- Front contact strip of a driverless stacker. It passes any touch to two sprung plungers.
- Datum: the line through the plungers' upright pins, 170 mm each side of the centre. The band is hung on them by welded eye lugs, 30 wide.
- It moves straight back by 70, or swings when one corner is pushed.
- It must cover the body's front, 800 wide, and catch glancing touches at the corners.
- Behind it stands a scanner, its front 59 behind the datum. Its window looks out from 37 below the pins' middle downward and must stay free.
- Side guards begin 306 behind the datum.
- Springs push with 60 to 160 N. At the end of the stroke a knock may reach 1 kN in the middle.
- Must be easily seen. 150 a year.

The band is one strip, 6 mm thick and 70 high, laser-cut flat and bent in small steps at both ends. That needs no tool of its own.

At the end of the stroke it is a beam over two plungers 340 mm apart. A knock of 1 kN gives 85 N m and 202 MPa. S235 would just spring back from that; S355 does so with a good margin.

The middle is flat for 370 mm, just as far as the lugs reach, so they are welded to a plane. From there each end curves back through 72° at a radius of 221 and runs on straight for 98. The band is then 851 mm wide, and even a touch at its side pushes it backward.

Its back lies 16 mm ahead of the pins. After 70 mm of straight travel it stops 5 short of the scanner, and its ends 10 short of the side guards. A knock of 1 kN in the middle then bends it by 3.1 mm, so it stays 1.9 clear. A strip 5 mm thick would bend by 5.3 mm and strike the scanner. The band reaches 35 mm below the pins' middle, so the scanner looks out beneath it. The corners are rounded at 8, the edges broken, and it is painted yellow.

CAD program (CadQuery, mm):

```python
"""Bumper band. x runs backward, and the pins stand at x = -399, y = -170 and 170; z = 0 is their middle."""

import math
import cadquery as cq

EDGE_BREAK = 0.3  # on the cut edges, brushed by hand: the band is too large to tumble
BAND_X = -421
BAND_R = 221
BAND_FLAT = 185
BAND_TURN = 72
BAND_TAIL = 98
BAND_H = 70
BAND_T = 6  # at 5, a knock of 1 kN at the end of the stroke would bend it into the scanner
BAND_CORNER = 8


def polar(radius, angle):
    return radius * math.cos(math.radians(angle)), radius * math.sin(math.radians(angle))


def half_side(radius):
    """One side of the band at y > 0: the tail's end, then the bend's end, middle and start."""
    bend = []
    for angle in (180 - BAND_TURN, 180 - BAND_TURN / 2, 180):
        x, y = polar(radius, angle)
        bend.append((BAND_X + BAND_R + x, BAND_FLAT + y))
    tail = polar(BAND_TAIL, 90 - BAND_TURN)
    return [(bend[0][0] + tail[0], bend[0][1] + tail[1]), *bend]


def across(points):
    """The same points on the other side of the x axis."""
    return [(x, -y) for x, y in points]


def bumper_band_blank():
    outer = half_side(BAND_R)
    inner = half_side(BAND_R - BAND_T)
    outer_across, inner_across = across(outer), across(inner)
    band = (
        cq.Workplane("XY")
        .workplane(offset=-BAND_H / 2)
        .moveTo(*outer[0])
        .lineTo(*outer[1])
        .threePointArc(outer[2], outer[3])
        .lineTo(*outer_across[3])
        .threePointArc(outer_across[2], outer_across[1])
        .lineTo(*outer_across[0])
        .lineTo(*inner_across[0])
        .lineTo(*inner_across[1])
        .threePointArc(inner_across[2], inner_across[3])
        .lineTo(*inner[3])
        .threePointArc(inner[2], inner[1])
        .lineTo(*inner[0])
        .close()
        .extrude(BAND_H)
    )
    return band.edges().filter(lambda e: abs(e.Length() - BAND_T) < 0.01).fillet(BAND_CORNER)


blank = bumper_band_blank()

# all edges but those through the thickness and the bend lines, which run the full height
result = (
    blank.edges()
    .filter(lambda e: abs(e.Length() - BAND_T) > 0.01 and abs(e.Length() - BAND_H) > 0.01)
    .chamfer(EDGE_BREAK)
)
```
